Both wheels of a garden hose cart run on one axle, which the cart's two side supports hold. Distances count from the cart's middle, the same on both sides.

- Supports: a 12.2 mm bore from 187 to 200.5 mm.
- Wheels: plastic hubs with a 12.2 mm bore, from 201 to 232 mm. The tyre's middle is at 223 mm.
- A domed cover closes each wheel; at its centre there is room out to 248 mm.
- Each wheel turns by itself and must not come off. It has to be replaceable.
- Load: 204 N on each wheel with a full drum, more over kerbs.
- The axle is pushed in from one side after the frame is built.
- Mud and rain. 30,000 a year.

The axle must slide through both supports, so the leading end can be no wider than 12 mm. I use plain 12 mm bright bar, 478 mm long, in free-cutting steel, zinc plated. Only its ends are machined.

The tyre's middle overhangs the support by 22.5 mm: 204 N × 22.5 mm = 4.6 Nm, or 27 MPa in the 12 mm section. A kerb that triples the load still gives only about 80 MPa.

A groove 9 mm in diameter and 1.15 mm wide, 235 mm from the middle, takes a standard E-clip at each end. A 2.5 mm washer between clip and wheel hub leaves the wheel 0.5 mm of play beside it. The groove lies outside the wheel, where there is no bending. The clip comes off with a screwdriver when a wheel is changed.

The ends stop at 239 mm, well inside the cover, and a 0.8 mm chamfer helps them through the bores.

CAD program (OpenSCAD, mm):

```openscad
// Axle.

$fn = 96;

AXLE_D = 12;
AXLE_END = 239;
CHAMFER = 0.8;
CLIP_AT = 235;
CLIP_GROOVE = [9, 1.15];  // diameter, width

eps = 0.01;

module sleeve(d, bore, long) {
    difference() {
        cylinder(d = d, h = long);
        translate([0, 0, -eps])
            cylinder(d = bore, h = long + 2 * eps);
    }
}

module chamfered_rod(d, end, chamfer) {
    rotate_extrude()
        polygon([
            [0, -end],
            [d / 2 - chamfer, -end],
            [d / 2, -end + chamfer],
            [d / 2, end - chamfer],
            [d / 2 - chamfer, end],
            [0, end]
        ]);
}

difference() {
    chamfered_rod(AXLE_D, AXLE_END, CHAMFER);
    for (z = [CLIP_AT, -CLIP_AT - CLIP_GROOVE[1]])  // grooves for DIN 6799 clips
        translate([0, 0, z])
            sleeve(2 * AXLE_D, CLIP_GROOVE[0], CLIP_GROOVE[1]);
}
```
